- What it does: ends a thin push tube that drives a surgical probe, and receives the plug for light and suction. Five a year, gas sterilised.
- Height 0 is the downward face of a swivel that pushes on it. Around that face the swivel has a recess, 4.9 mm across and 0.6 deep. Above it runs a 4.02 mm bore up to 5.6 mm.
- A DIN 6799 clip, size 3.2, 0.6 thick, lies on the swivel's top and pulls the head up.
- The push tube, 2.5 mm outside and 2 inside, comes from below.
- A 1.25 mm ferrule and a 0.6 mm suction stub, both 6.4 long, stand 0.65 and 0.8 mm off the axis on opposite sides. The plug, 3.2 mm across, slips over their last 2.5 mm.
- Push and pull: 5 N, 20 N at peaks.
- To be fitted, the whole head passes up through a 5 mm bore.

The 5 mm bore limits the widest place, so the shoulder that the swivel pushes on is 4.8 mm across and 0.6 mm thick. Above it a 3.98 mm stem fills the swivel's bore.

The head is turned from stainless 316, 9.7 mm long. From below, a 2.55 mm socket, 3.3 mm deep, takes the push tube for welding. Ferrule and stub stand on the tube's rim, which is narrower inside than they reach, so they can't slip down. They are glued in their own holes over 3.9 mm.

Their upper 2.5 mm stand free in a cup, 3.3 mm across, flush with its rim. The cup guides the plug, and the two unequal pins key it.

The clip's groove is 3.2 mm across at its root and 0.65 mm wide. Beside the ferrule's hole 0.3 mm of wall is left there. The section still has 6.4 mm², so 20 N gives 3 MPa.

The part in CadQuery (millimetres):

```python
"""Tube head. It shuts the push tube, and its cup takes the console's plug. z = 0 is the underside of its shoulder, 0.6 below the swivel's face, which is the brief's height 0."""

import cadquery as cq

CLIPS = {1.9: (4.5, 0.5), 3.2: (7, 0.6), 4: (9, 0.7)}  # DIN 6799: outside and thickness by groove
CLIP_GROOVE = {groove: thickness + 0.05 for groove, (_, thickness) in CLIPS.items()}
CIRCLIP_GROOVE = (5.7, 0.8)
SLIP = 0.02
PUSH_D = 2.5
SWIVEL_FLANGE = (10, 1.5)
SWIVEL_D = 6
SWIVEL_RECESS = (5.4, 1)
SWIVEL_LAND = 0.8
THRUST, EYE_BUSH = (9.5, 0.6), (SWIVEL_D, 7, 3.5, 10, 0.5)
TUBE_HEAD_D, TUBE_HEAD_H, FINE_EDGE = 4, 9.7, 0.15
HEAD_SHOULDER, HEAD_CUP = (4.8, 0.6), (3.3, 2.5)  # the shoulder passes the 5 mm bore, and the swivel pushes on it; a clip above the swivel pulls the head up
FUSED_D = 0.12
FERRULE = (FUSED_D + SLIP, 1.25)
FERRULE_Y = -0.65
STUB = (0.35, 0.6)
STUB_Y = 0.8
TERMINAL_L = 6.4
HEAD_SOCKET, HEAD_GAP = TUBE_HEAD_H - TERMINAL_L, 0.05
ARM_T = 3


def turned(points):
    """A body of revolution about z, from its half section (radius, z)."""
    return cq.Workplane("XZ").polyline(points).close().revolve(360, (0, 0, 0), (0, 1, 0))


SWIVEL_CLIP_H = SWIVEL_FLANGE[1] + THRUST[1] + ARM_T + EYE_BUSH[4]
SWIVEL_H = SWIVEL_CLIP_H + CIRCLIP_GROOVE[1] + SWIVEL_LAND
HEAD_CLIP_H = SWIVEL_H - SWIVEL_RECESS[1]

stem, socket, groove, floor = (TUBE_HEAD_D - SLIP) / 2, (PUSH_D + HEAD_GAP) / 2, HEAD_CLIP_H + CLIP_GROOVE[3.2], TUBE_HEAD_H - HEAD_CUP[1]
shoulder, seat = HEAD_SHOULDER[0] / 2, HEAD_SHOULDER[1]
head = turned([(socket, 0), (shoulder, 0), (shoulder, seat), (stem, seat), (stem, HEAD_CLIP_H), (3.2 / 2, HEAD_CLIP_H), (3.2 / 2, groove), (stem, groove), (stem, TUBE_HEAD_H - FINE_EDGE),
               (stem - FINE_EDGE, TUBE_HEAD_H), (HEAD_CUP[0] / 2, TUBE_HEAD_H), (HEAD_CUP[0] / 2, floor), (0, floor), (0, HEAD_SOCKET), (socket, HEAD_SOCKET)])
for y, (_, outside) in ((FERRULE_Y, FERRULE), (STUB_Y, STUB)):
    hole = cq.Workplane("XY", origin=(0, y, HEAD_SOCKET)).circle((outside + HEAD_GAP) / 2).extrude(floor - HEAD_SOCKET)
    head = head.cut(hole)

result = head
```
